This gear is the first reduction after a lift's gearmotor: 3:1 from a 20-tooth, module 2 pinion whose axis is 80 mm away. Measured from the face of the gearbox plate, the pinion's teeth lie at 2.5 to 22.5 mm. The gear sits on a 28 mm countershaft for an 8 by 7 mm key, clamped between a spacer face at 2.5 mm and a shaft collar at 39.5 mm. It passes 108 N m at the rated load, always the same way round, and turns both ways about once a minute, behind covers in a dry hall. Each robot has one, so 300 are needed a year.

Three times 20 gives 60 teeth, and (60 + 20) × 2 / 2 = 80 mm fits the given centres.

The teeth are 18 mm wide and start at the spacer's end, so they lie wholly within the pinion's 20 mm. The tooth force is 108 N m / 0.06 m = 1.8 kN. Root bending is about 1,800 / (18 × 2 × 0.42) = 119 MPa, modest for case-hardened 16MnCr5.

The key decides the rest. In a plain 18 mm gear it would press 108,000 / 14 / (18 × 3) = 143 MPa. A hub of 48 mm diameter runs on to an overall length of 37 mm and takes a 32 mm key, which brings this down to 80 MPa. The same hub fills the space between spacer and collar, so the gear can be clamped endways.

Blank and hub are turned from 130 mm bar, the keyway is broached right through, then the teeth are hobbed and hardened. Nothing stands in the hob's way on the plain side.

The part in build123d (millimetres):

```python
"""Lift gear. z = 0 is its end against the spacer, 2.5 mm from the gearbox plate's face; z runs toward the shaft's collar."""

import math
from build123d import *

LEAD = 0.5
KEYS = {16: (5, 5, 3), 20: (6, 6, 3.5), 25: (8, 7, 4), 28: (8, 7, 4)}  # DIN 6885 by shaft: width, height, depth in the shaft
BACKLASH = 0.1
FINE_MODULE = 2
GEAR_TEETH = 60
GEAR_W = 18
GEAR_BORE = 28
GEAR_HUB = 48
HUB_L = 37
SIDES = (-1, 1)
UP = (Align.CENTER, Align.CENTER, Align.MIN)
DOWN = (Align.CENTER, Align.CENTER, Align.MAX)


def polar(r, angle):
    return r * math.cos(math.radians(angle)), r * math.sin(math.radians(angle))


def stepped(steps, bore=0):
    """The half section of a turned piece from (diameter, length) steps up z, with a lead-in at each end."""
    points, z = [], 0
    for d, long in steps:
        points += [(d / 2, z), (d / 2, z + long)]
        z += long
    with BuildSketch(Plane.XZ) as section:
        with BuildLine():
            Polyline((bore / 2, 0), *points, (bore / 2, z), close=True)
        make_face()
        chamfer([v for v in section.vertices() if v.X > 0.01 and min(v.Y, z - v.Y) < 0.01], LEAD)
    return section.sketch


def teeth(module, count):
    """Involute teeth of 20 degrees, one on +x, with the rounded roots that a hob leaves."""
    pitch_r, alpha = module * count / 2, math.radians(20)
    base_r, root_r, tip_r = pitch_r * math.cos(alpha), pitch_r - 1.25 * module, pitch_r + module

    def half(r):
        press = math.acos(min(base_r / r, 1))
        return math.degrees((math.pi * module / 2 - BACKLASH) / (2 * pitch_r) + math.tan(alpha) - alpha - math.tan(press) + press)

    foot_r, toe_r = max(base_r, pitch_r - 0.9 * module), pitch_r - (1 - 3 / count) * module
    flank = [(r, half(r)) for r in (foot_r + (tip_r - foot_r) * k / 4 for k in range(5))]
    toe, heel = (toe_r, half(toe_r)), (root_r, half(toe_r) + math.degrees(0.38 * module / root_r))
    with BuildSketch() as flat:
        with BuildLine():
            for turn in (360 * k / count for k in range(count)):
                for way in SIDES:
                    side = [polar(r, turn + way * a) for r, a in [heel, toe] + flank]
                    RadiusArc(side[1], side[0], way * module / 2)
                    Line(side[1], side[2])
                    Spline(*side[2:])
                Line(*[polar(tip_r, turn + way * flank[-1][1]) for way in SIDES])
                Line(polar(root_r, turn + heel[1]), polar(root_r, turn + 360 / count - heel[1]))
        make_face()
    return flat.sketch


def key_top(d):
    """From the axis to the floor of a hub's keyway."""
    return d / 2 + KEYS[d][1] - KEYS[d][2] + 0.3


def keyed_bore(d, t):
    """A hub's bore, with a lead-in at both ends and its keyway on +x."""
    with BuildPart() as cut:
        Cylinder(d / 2, t, align=UP)
        Cone(d / 2 + LEAD, d / 2, LEAD, align=UP)
        with Locations((0, 0, t)):
            Cone(d / 2, d / 2 + LEAD, LEAD, align=DOWN)
        Box(key_top(d), KEYS[d][0], t, align=(Align.MIN, Align.CENTER, Align.MIN))
    return cut.part


module = FINE_MODULE
count = GEAR_TEETH
wide = GEAR_W
bore = GEAR_BORE
hub = GEAR_HUB

with BuildPart() as wheel:
    extrude(teeth(module, count), amount=wide)
    if hub:
        revolve(stepped([(hub, HUB_L)]), Axis.Z)
    add(keyed_bore(bore, HUB_L if hub else wide), mode=Mode.SUBTRACT)

result = wheel.part
```
